Each wheel motor of our small rover sits in a pocket in the leg's foot and sticks out 6.6 mm. Its gears are open, and dry sand must not reach them. We need the piece that closes this off and ties the motor to the leg; 300 a year.

Distances run outward from the foot's mouth, on the motor's axis. The gearbox is 12 x 10 mm. Its 1.5 mm faceplate, at 6.6, has two M1.6 threads 9 mm apart and a 4 mm boss 0.8 mm high. The foot is 15.6 x 13.6 mm. A keel under it, 6.6 mm wide and rounded at the bottom, has a 1.9 mm pilot hole, 9.6 mm deep, 9 mm below the axis. The wheel's hub turns from 8.9 outward, and its barrel, 16.2 mm in radius inside, surrounds everything from 1 mm outward.

The wheel puts 8 N on the shaft 7.4 mm beyond the faceplate, and the motor stalls at 0.12 N·m. Heat: 50 °C.

A box-shaped cap continues the foot's 15.6 x 13.6 mm outline and covers the gears that stick out. Its pocket is 12.3 x 10.3 mm and 6.6 mm deep. The motor sits in both pockets and keeps cap and foot in line, so one 2.2 mm tapping screw into the pilot hole is enough.

The face is 1.6 mm thick. Two M1.6 x 3 countersunk screws then reach 1.4 mm into the 1.5 mm plate without touching the gears behind it. The boss reaches 0.8 mm into a 4.2 mm hole, which leaves 0.1 mm all round against sand.

That makes the cap 8.2 mm long, 0.7 mm short of the turning hub, so no head may stand proud. The M1.6 heads lie flush, and the tapping screw sits in a counterbore 3.2 mm deep. The lobe that carries it reaches 12.3 mm from the axis, inside the wheel's barrel.

It is printed solid in PETG, face down, and its holes are drilled.

CAD program (build123d, mm):

```python
"""Motor cap. Carries the gearbox by its two M1.6 threads and covers its open gears."""

from build123d import *

UP = (Align.CENTER, Align.CENTER, Align.MIN)
DOWN = (Align.CENTER, Align.CENTER, Align.MAX)
LEAD_IN = 0.3
WASHER_T = 0.8
TAPPING_CLEAR = 2.5
END_PLAY = 0.2  # side play of a swinging leg, at each face
BODY_W = 90
GAP = WASHER_T + END_PLAY
BEAM = 10  # square section
ROCKER_Y = BODY_W / 2 + GAP  # its inner face
BOGIE_Y = ROCKER_Y + BEAM + GAP  # its inner face
MOTOR_W = 12
MOTOR_H = 10
MOTOR_L = 26  # at most, from its faceplate to the end of its rear bearing
MOTOR_HOLES = 9
MOTOR_SCREW_CLEAR = 1.8
MOTOR_SCREW_SINK = 3.6
MOTOR_BOSS_CLEAR = 4.2
SEAT_W = 15.6
SEAT_H = 13.6
SEAT_PLAY = 0.3
SEAT_BACK = 1.4
MOUTH_Y = BOGIE_Y + BEAM
SEAT_L = MOUTH_Y - ROCKER_Y
KEEL_D = 6.6
KEEL_DROP = 9
CAP_FRONT, MOTOR_ROOM = 1.6, 0.2  # room: behind the longest motor
CAP_SINK_D = 4.6
CAP_SINK = 3.2
MOTOR_FACE = MOTOR_L + MOTOR_ROOM + SEAT_BACK - SEAT_L  # beyond the seat's mouth
CAP_L = MOTOR_FACE + CAP_FRONT
PITCH = 2.54


def in_row(count, pitch=PITCH):
    return [(n - (count - 1) / 2) * pitch for n in range(count)]


with BuildPart() as cap:
    with BuildSketch():
        Rectangle(SEAT_W, SEAT_H)
        with Locations((0, -KEEL_DROP)):
            Circle(KEEL_D / 2)
            Rectangle(KEEL_D, KEEL_DROP, align=(Align.CENTER, Align.MIN))
    extrude(amount=CAP_L)
    Box(MOTOR_W + SEAT_PLAY, MOTOR_H + SEAT_PLAY, MOTOR_FACE, align=UP, mode=Mode.SUBTRACT)
    with BuildSketch():
        Rectangle(MOTOR_W + SEAT_PLAY + 2 * LEAD_IN, MOTOR_H + SEAT_PLAY + 2 * LEAD_IN)
    extrude(amount=LEAD_IN, taper=45, mode=Mode.SUBTRACT)
    with BuildSketch():
        Circle(MOTOR_BOSS_CLEAR / 2)
        with GridLocations(MOTOR_HOLES, 0, 2, 1):
            Circle(MOTOR_SCREW_CLEAR / 2)
        with Locations((0, -KEEL_DROP)):
            Circle(TAPPING_CLEAR / 2)
    extrude(amount=CAP_L, mode=Mode.SUBTRACT)
    with Locations((0, -KEEL_DROP, CAP_L)):
        Cylinder(CAP_SINK_D / 2, CAP_SINK, align=DOWN, mode=Mode.SUBTRACT)
    with Locations(*[(x, 0, CAP_L) for x in in_row(2, MOTOR_HOLES)]):
        Cone(MOTOR_SCREW_CLEAR / 2, MOTOR_SCREW_SINK / 2, (MOTOR_SCREW_SINK - MOTOR_SCREW_CLEAR) / 2, align=DOWN, mode=Mode.SUBTRACT)

result = cap.part
```
